A rod aerial, 726 mm long, about 20 mm thick and 260 g, stands on the tail of an outdoor robot, and this part carries it from the steel frame up through the plastic shell. The frame plate is 4 mm thick with a 9 mm hole, and is reached from below. The shell lies 126 mm above the plate's top, and its rubber grommet fits a 24 mm round. The aerial screws onto a bulkhead socket with an M16 × 1 thread, 10 mm long, that must stand at least 25 mm above the shell. From the socket hangs a 3 mm coaxial lead with a plug about 9 mm across, which has to come out inside the body. Wind of 25 m/s puts some 6 N on the aerial's middle. 60 are needed each year.

At the foot the wind gives 6 N × 0.53 m = 3.2 N m. A solid 24 mm end face stays shut under that with about 1.1 kN of clamping, and one M8 screw from below gives far more. So the foot is a single 161 mm length of 24 mm aluminium bar, used at its bright diameter to suit the grommet, and left bare, as 6061 stands rain.

The top is threaded M16 × 1, 13 mm deep, with 4 mm of wall left. Below it a 15 mm bore runs to 86 mm, wide enough for the lead's plug to drop through. A slot 11 mm wide and 30 long lets the plug out sideways. It starts 54 mm below the top, and so lies under the shell and its grommet, out of the rain.

The lower end stays solid for an M8 thread 18 mm deep.

CAD program (OpenSCAD, mm):

```openscad
// Mast foot. Carries the aerial's socket, in an M16 x 1 thread, through the shell; the socket's lead and its SMA plug leave by the slot.
//
// Z counts up from the ground; the frame plate's top, on which the foot stands, is at Z = 159.

$fn = 96;
eps = 0.01;

MAST_Z = [320, 1050];
THICK = 4;
TRAY_Z = 155;
PITCH = 1.25;  // M8

MAST_CABLE_WAY = [12, 0, MAST_Z[0] - 69];
MAST_SLOT = [11, 30, 8];  // width, length, depth
MAST_BORE = [15, 86];     // diameter, depth

z0 = TRAY_Z + THICK;
z1 = MAST_Z[0];

// Revolves an outline of [diameter, z] about Z.
module turned(points) {
    rotate_extrude()
        polygon([for (p = points) [p[0] / 2, p[1]]]);
}

// Goes down from the origin.
module hole(d, depth) {
    translate([0, 0, -depth])
        cylinder(d = d, h = depth + eps);
}

// A blind thread, drilled three pitches deeper.
module tapped(m, pitch, depth) {
    hole(m, depth);
    hole(m - pitch, depth + 3 * pitch);
}

// A round-ended seat along X.
module keyseat(width, length, depth) {
    translate([0, 0, -depth])
        linear_extrude(depth + 1)
            hull()
                for (side = [-1, 1])
                    translate([side * (length - width) / 2, 0])
                        circle(d = width);
}

difference() {
    turned([[0, z0], [23, z0], [24, z0 + 0.5], [24, z1 - 1], [22, z1], [0, z1]]);

    translate([0, 0, z0])
        rotate([180, 0, 0])
            tapped(8, PITCH, 18);

    translate([0, 0, z1]) {
        hole(16, 13);
        hole(MAST_BORE[0], MAST_BORE[1]);
    }

    translate(MAST_CABLE_WAY)
        rotate([0, 90, 0])
            keyseat(MAST_SLOT[0], MAST_SLOT[1], MAST_SLOT[2]);
}
```
